The first gear of a small toy drive sits on the motor's shaft. Distances are in millimetres from the motor's front face.
- Shaft: 2 mm, with a cross knurl that stands 0.1 above that diameter; ends at 9.4. The motor's bearing boss, 6.15 across, ends at 1.7 and must not be touched.
- It drives a PA6 wheel of 36 teeth, module 0.5, 20°, profile shift −0.35, at 11.25 centres, from 2.2 to 4.2. The reduction is 4:1.
- Another wheel, 18.65 across, turns on that same axis from 7.6 to 10.1 and must be cleared.
- A cover wall stands at 10.4. Opposite the shaft it has a recess 0.5 deep, 3.3 across at its floor.
- Up to 6,000 rpm; 1.8 mN m at stall; greased, closed case.
- It must reach its place without a gauge.
- 200,000 a year.

4:1 on a 36-tooth wheel means nine teeth. So few would be undercut, so I shift the profile out by 0.35, to match the wheel. That leaves 0.8 mm between tooth root and bore. The load is slight: 1.8 mN m at 2.25 mm radius is 0.8 N.

The bore is blind and 7.4 mm deep. Pressed until the shaft meets its floor, the pinion starts 2.0 mm from the motor's face, 0.3 mm clear of the boss. No gauge is needed. The bore is 0.02 mm tight on the plain diameter, and the knurl bites into it.

The teeth are 4 mm long and cover the wheel with room to spare. Past them the second wheel comes within 1.9 mm of the shaft's axis, so only a plain sleeve about 3.3 mm across goes on to the end, 0.2 mm short of the cover.

Acetal runs quietly on PA6 and moulds small teeth well. It is fed at the closed end, away from the teeth, where the cover's recess leaves room for a gate vestige of up to 0.5 mm.

The part in FreeCAD (millimetres):

```python
"""Pinion. Its bore is blind: pressed home on the shaft's end, it stands clear of the motor.
Its open end lies on z = 0, 2.0 mm from the motor's front face, and +z points away from the motor.
ENCODER_Y, PINION_Y and MOTOR_FACE are measured from the middle of the drive."""

import FreeCAD as App
import Part
from FreeCAD import Vector
from math import acos, cos, pi, radians, sin, tan

DRAFT = 1.0
LEAST_DRAFT = 0.55
MODULE = 0.5
PINION_TEETH = 9
SHIFT = 0.35
BACKLASH = 0.1
PINION_FACE = 4
ENCODER_Y = 15.9
PINION_Y, PINION_CAP = ENCODER_Y - 0.2, (3.3, 0.8)
PRESS_STEEL = 0.02
MOTOR_FACE = 13.7
MOTOR_SHAFT = 9.4
SIDES = (-1, 1)


def post(at, d, tip, root, draft=DRAFT):
    """An upright round post, or the pin for a hole: d across at the height tip, growing toward root."""
    grown = d / 2 + abs(root - tip) * tan(radians(draft))
    return Part.makeCone(d / 2, grown, abs(root - tip), Vector(*at, tip), Vector(0, 0, root - tip))


def gear_outline(teeth):
    """Involute teeth of 20 degrees, one of them on +x."""
    pinion = teeth == PINION_TEETH
    shift, pitch, angle = SHIFT if pinion else -SHIFT, MODULE * teeth / 2, radians(20)
    base, root, tip = pitch * cos(angle), pitch + MODULE * (shift - 1.25), pitch + MODULE * (shift + (0.9 if pinion else 1))
    thick = MODULE * (pi / 2 + 2 * shift * tan(angle)) - BACKLASH * (0.3 if pinion else 0.7)

    def spot(r, middle, way):
        pressure = acos(min(base / r, 1))
        turn = middle + way * (thick / (2 * pitch) + tan(angle) - angle - tan(pressure) + pressure)
        return Vector(r * cos(turn), r * sin(turn), 0)

    start = max(base, root)
    radii = (start, start + 0.45 * (tip - start), tip)
    edges = []
    for k in range(teeth):
        here, ahead = 2 * pi * k / teeth, 2 * pi * (k + 1) / teeth
        flanks = [Part.Arc(*[spot(r, here, way) for r in radii]).toShape() for way in SIDES]
        land = Part.LineSegment(spot(tip, here, -1), spot(tip, here, 1)).toShape()
        gap = [spot(root, here, 1), spot(root, ahead, -1)]
        if root < base:
            gap = [spot(start, here, 1), *gap, spot(start, ahead, -1)]
        edges += [flanks[0], land, flanks[1], *Part.makePolygon(gap).Edges]
    return Part.Face(Part.Wire(edges))


depth = MOTOR_FACE + MOTOR_SHAFT - PINION_Y
p = gear_outline(PINION_TEETH).extrude(Vector(0, 0, PINION_FACE))
p = p.fuse(post((0, 0), PINION_CAP[0], depth + PINION_CAP[1], PINION_FACE, LEAST_DRAFT)).removeSplitter()
p = p.cut(Part.makeCylinder(1 - PRESS_STEEL / 2, depth))
p = p.cut(Part.makeCone(1.2, 0.9, 0.3))

result = p.removeSplitter()
Part.show(result)
```
